Inside a flooded pool cleaner, the frame locates all the works; x runs rearward from midway between the axles, y from the middle plane, z from the floor, in mm. It takes four 40 × 19 × 13 axle blocks (x ±99, y ±70.5, z 87.5, M4 screws 20 apart), two shaft bearing blocks (x −42.4, y ±72.5, screws 45 apart), and on that 13 mm shaft an 89 mm turbine at y 45; at z 106 it takes the turbine's cap (screws x −100.4 and 15.6), a shaft shield, a manifold at x 97, a nose weight at x −144 and a 66 mm suction tube at x 30, pulled up with 48 N at x 97 and held by screws at (70, 11) and (−10, −11). The tube comes in from above with two 10 mm injectors at y 0, which reach 50 fore and aft of its axis; their 12.7 mm hoses pass down through the deck near (−10, −49) and (98, −47). The cover rests at z 158 (x −120 and 135, y ±22), the lower shell at z 90 (−85, ±18 and 135, ±45); shaft and front axle stay 67.6 apart within 0.1, the shells leave 162 of width, and 20,000 are needed yearly.

Nearly everything hangs on this part, so one moulding should fix all the positions. I choose ABS, since the shells keep the sun off, and a straight-pull mould with 2.3 mm walls and about 1° of draft.

The deck lies at z 106 with a skirt down to z 65 for stiffness. Recesses at z 81 take the axle and bearing blocks. Hollow dowels stand round their screws, 7.4 mm across for the axles and 6.2 mm for the bearings, so the blocks' places come from one mould and need no setting.

M4 inserts with heads go in from below, so the screws pull them home. The turbine bowl has a radius of 49.5 mm, 5 mm more than the wheel, and an exhaust slot in its floor.

The suction tube's 48 N acts behind both its screws, so the rear boss may carry 48 × 107 / 80 = 64 N. Each boss has a 1.7 mm rib reaching 9 mm below the deck. One rib runs to the shaft's channel and one to the rear skirt. Four hollow posts carry the cover.

The model, in build123d:

```python
"""Frame."""

import math
from build123d import *

TYRE_D = 175
WHEELBASE = 220
AXLE_Z = TYRE_D / 2
AXLE_X = WHEELBASE / 2
BEARING_D = 28.6
MODULE = 0.8
PINION_TEETH = 13
RING_TEETH = 182
SHAFT_X = -AXLE_X + MODULE * (RING_TEETH - PINION_TEETH) / 2
TURBINE_Y = 45
BOWL_R, BOWL_W = 49.5, 22
CAP_SCREW_X = (-58, 58)
DECK_Z, SKIRT_Z, FRAME_WALL, FRAME_X0, FRAME_X1, FRAME_Y = 106, 65, 2.3, -156, 160, 79.5
BLOCK_H = 13
BLOCK_SHIFT = 11
BLOCK_SCREWS = 20
BLOCK_Y = 70.5
RECESS_Z, RECESS_Y, RECESS_L = AXLE_Z - BLOCK_H / 2, 59, 47
PILLOW_L = 56
PILLOW_SCREWS = 45
PILLOW_Y = 72.5
AXLE_DOWEL = (7.4, 5)
PILLOW_DOWEL = (6.2, 1.6)
INSERT_D = 5.6
INSERT_L = 7.2
INSERT_Z = RECESS_Z - 10.7
KEYWAY_W = 11  # lets the injectors through the deck, and clocks the suction tube
FOOT_RIB, FOOT_RIB_H = 1.7, 9  # under the deck at each foot of the suction tube, which holds the mast down against the water's pressure
CHANNEL_R = 10
SHIELD_SCREWS = [(-16, -45), (16, 18)]
POST_Z, POSTS = 158, [(x, y) for x in (-120, 135) for y in (-22, 22)]
WELL_Z, WELLS = 90, [(-85, -18), (-85, 18), (135, -45), (135, 45)]
WEIGHT_X = -144
WEIGHT_HOLES = (-30, 30)
VENTS = [(-10, -46, 20, 20), (102, -41, 26, 30), (42, -63, 40, 16), (45, 63, 36, 16), (-100, 0, 16, 16), (-88, -40, 30, 16), (70, 38, 20, 16),
    (138, 0, 24, 16)]
PILOT, CLEAR, BOSS_D, BOSS_H = 2.8, 4, 7.5, 12  # for 3.5 mm screws that form their own thread
TUBE_X = 30
TUBE_D = 66
TUBE_FOOT = (40, 11)
MAST_X = 97
MANIFOLD_SCREWS = [(13, -15), (13, 15)]
BARB_L = 16


def lean(height, degrees=1.0):
    """How far a drafted wall leans over that height."""
    return height * math.tan(math.radians(degrees))


def turned(*profile, at=Plane.XY):
    """The solid that a profile of (radius, height) points sweeps about the z axis of a plane."""
    with BuildPart() as solid:
        with BuildSketch(Plane.XZ):
            Polygon(*profile, align=None)
        revolve(axis=Axis.Z)
    return solid.part.moved(at.location)


def post(d, z0, z1, at=Plane.XY, draft=1.0):
    """A round boss or core pin, d across at z1 and thicker toward its root at z0."""
    return turned((0, z0), (d / 2 + lean(abs(z1 - z0), draft), z0), (d / 2, z1), (0, z1), at=at)


def dowel(d, height, at):
    """A drafted dowel with a lead-in, d across at its foot."""
    r = d / 2 - lean(height)
    return turned((0, -1), (d / 2 + lean(1), -1), (r + lean(0.4), height - 0.4), (r - 0.4, height), (0, height), at=at)


def upright(x, y, z=0):
    return Plane((x, y, z))


AXLE_SCREWS = [(sx * (AXLE_X - BLOCK_SHIFT + k * BLOCK_SCREWS / 2), sy * BLOCK_Y) for sx in (-1, 1) for sy in (-1, 1) for k in (-1, 1)]
PILLOW_HOLES = [(SHAFT_X + k * PILLOW_SCREWS / 2, sy * PILLOW_Y) for sy in (-1, 1) for k in (-1, 1)]
DECK_SCREWS = {
    "cap": [(SHAFT_X + x, TURBINE_Y) for x in CAP_SCREW_X],
    "shield": [(SHAFT_X + x, y) for x, y in SHIELD_SCREWS],
    "manifold": [(MAST_X + x, y) for x, y in MANIFOLD_SCREWS],
    "weight": [(WEIGHT_X, y) for y in WEIGHT_HOLES],
}
TUBE_SCREWS = [(TUBE_X + s * TUBE_FOOT[0], s * TUBE_FOOT[1]) for s in (-1, 1)]


def frame_plan(inset=0.0):
    """The room under the deck and inside its skirt."""
    with BuildPart() as plan:
        with BuildSketch(Plane.XY.offset(SKIRT_Z)):
            with Locations(((FRAME_X0 + FRAME_X1) / 2, 0)):
                RectangleRounded(FRAME_X1 - FRAME_X0 + 1 - 2 * inset, 2 * FRAME_Y + 1 - 2 * inset, 14 - inset)
        extrude(amount=DECK_Z - SKIRT_Z - inset, taper=1)
    return plan.part


def trough(radius, y0, y1):
    """A pocket from the deck down to a half round about the shaft, with draft all round."""
    rise = DECK_Z + 1 - AXLE_Z
    with BuildPart() as pocket:
        with BuildSketch(Plane.XZ):
            with BuildLine():
                bottom = ThreePointArc((SHAFT_X - radius, AXLE_Z + lean(radius)), (SHAFT_X, AXLE_Z - radius + lean(radius)),
                    (SHAFT_X + radius, AXLE_Z + lean(radius)))
                Polyline(bottom @ 1, (SHAFT_X + radius + lean(rise), DECK_Z + 1), (SHAFT_X - radius - lean(rise), DECK_Z + 1), bottom @ 0)
            make_face()
        extrude(amount=100, both=True)
        with BuildSketch(Plane.YZ):
            Polygon((y0 + lean(80), DECK_Z - 78), (y1 - lean(80), DECK_Z - 78), (y1, DECK_Z + 2), (y0, DECK_Z + 2), align=None)
        extrude(amount=150, both=True, mode=Mode.INTERSECT)
    return pocket.part


def frame_pockets(grow=0.0):
    """Axle recesses, bearing recesses, shaft channel and turbine bowl."""
    with BuildPart() as pockets:
        with BuildSketch(Plane.XY.offset(RECESS_Z - grow)):
            for sy in (-1, 1):
                with Locations(*[(sx * (AXLE_X - BLOCK_SHIFT), sy * (RECESS_Y + 15)) for sx in (-1, 1)]):
                    RectangleRounded(RECESS_L + 2 * grow, 30 + 2 * grow, 1.5 + grow)
                with Locations((SHAFT_X, sy * (RECESS_Y + 15))):
                    RectangleRounded(PILLOW_L + 3 + 2 * grow, 30 + 2 * grow, 1.5 + grow)
                with Locations((-AXLE_X + RECESS_L, sy * (RECESS_Y + 15))):
                    Rectangle(RECESS_L, 30 + 2 * grow)
        extrude(amount=DECK_Z + 1 - RECESS_Z + grow, taper=-1)
        cradle, bowl = BEARING_D / 2 + 3.8 + grow, BOWL_W / 2 + grow
        add([trough(CHANNEL_R + grow, -90, 90), trough(BOWL_R + grow, TURBINE_Y - bowl, TURBINE_Y + bowl),
            trough(cradle, RECESS_Y + 5 - grow, 90), trough(cradle, -90, -RECESS_Y - 5 + grow)])
    return pockets.part


def frame_posts(inset=0.0):
    """Hollow posts that carry the cover and hood."""
    return [post(14.5 - 2 * inset, DECK_Z - 5, POST_Z - inset, upright(x, y)) for x, y in POSTS]


INJECTOR_BARB = TUBE_D / 2 + 1

with BuildPart() as frame:
    add([frame_plan(), *frame_posts()])
    add(frame_plan(FRAME_WALL).cut(frame_pockets(FRAME_WALL)), mode=Mode.SUBTRACT)
    add(trough(BOWL_R + FRAME_WALL, TURBINE_Y - BOWL_W / 2 - FRAME_WALL, TURBINE_Y + BOWL_W / 2 + FRAME_WALL).split(Plane.XY.offset(SKIRT_Z),
        Keep.BOTTOM))
    under, floor = DECK_Z - 1, RECESS_Z - 1
    screws = [place for places in DECK_SCREWS.values() for place in places]
    add([post(BOSS_D, under, DECK_Z - BOSS_H, upright(x, y)) for x, y in screws + TUBE_SCREWS])
    with BuildSketch(Plane.XY.offset(under)):  # one rib to the shaft's channel, one to the rear skirt
        for (x, y), wall in zip(TUBE_SCREWS, (SHAFT_X + CHANNEL_R + 1, FRAME_X1 - 1)):
            with Locations(((x + wall) / 2, y)):
                Rectangle(abs(wall - x), FOOT_RIB)
    extrude(amount=DECK_Z - FRAME_WALL - FOOT_RIB_H - under, taper=0.6)
    add([post(BOSS_D, under, WELL_Z, upright(x, y)) for x, y in WELLS])
    add([post(BOSS_D, floor, RECESS_Z - BOSS_H + 1, upright(x, y)) for x, y in PILLOW_HOLES])
    add([post(2 * INSERT_D, floor, INSERT_Z, upright(x, y)) for x, y in AXLE_SCREWS])
    add([frame_pockets(), *frame_posts(FRAME_WALL)], mode=Mode.SUBTRACT)
    add([dowel(*size, upright(x, y, RECESS_Z)) for places, size in ((AXLE_SCREWS, AXLE_DOWEL), (PILLOW_HOLES, PILLOW_DOWEL)) for x, y in places])
    add([post(PILOT - 0.1, z - BOSS_H - 5, z + 0.5, upright(x, y), 0.6)
        for places, z in ((screws + WELLS, DECK_Z), (PILLOW_HOLES, RECESS_Z + PILLOW_DOWEL[1])) for x, y in places], mode=Mode.SUBTRACT)
    add([post(CLEAR, DECK_Z - BOSS_H, DECK_Z, upright(x, y), 0.6) for x, y in TUBE_SCREWS], mode=Mode.SUBTRACT)
    add([post(INSERT_D - 0.04, INSERT_Z, INSERT_Z + INSERT_L + 1, upright(x, y), 0) for x, y in AXLE_SCREWS], mode=Mode.SUBTRACT)
    with BuildSketch(Plane.XY.offset(SKIRT_Z)):
        with Locations(*AXLE_SCREWS):
            Circle(2.15)  # M4 clearance
        with Locations(*POSTS):
            Circle(CLEAR / 2)
        with Locations((TUBE_X, 0)):
            Circle(TUBE_D / 2 + 0.3)
            RectangleRounded(2 * (INJECTOR_BARB + BARB_L + 1), KEYWAY_W, 3)
        with Locations((MAST_X, 0)):
            Circle(3.1)  # for the manifold's pilot
        for x, y, length, width in VENTS:
            with Locations((x, y)):
                RectangleRounded(length, width, 6)
    extrude(amount=100, mode=Mode.SUBTRACT)
    with BuildSketch(Plane.XY.offset(AXLE_Z - BOWL_R - 5)):
        with Locations((SHAFT_X + 6, TURBINE_Y)):
            RectangleRounded(40, BOWL_W - 6, 4)  # the turbine's exhaust
    extrude(amount=20, mode=Mode.SUBTRACT)

result = frame.part
```
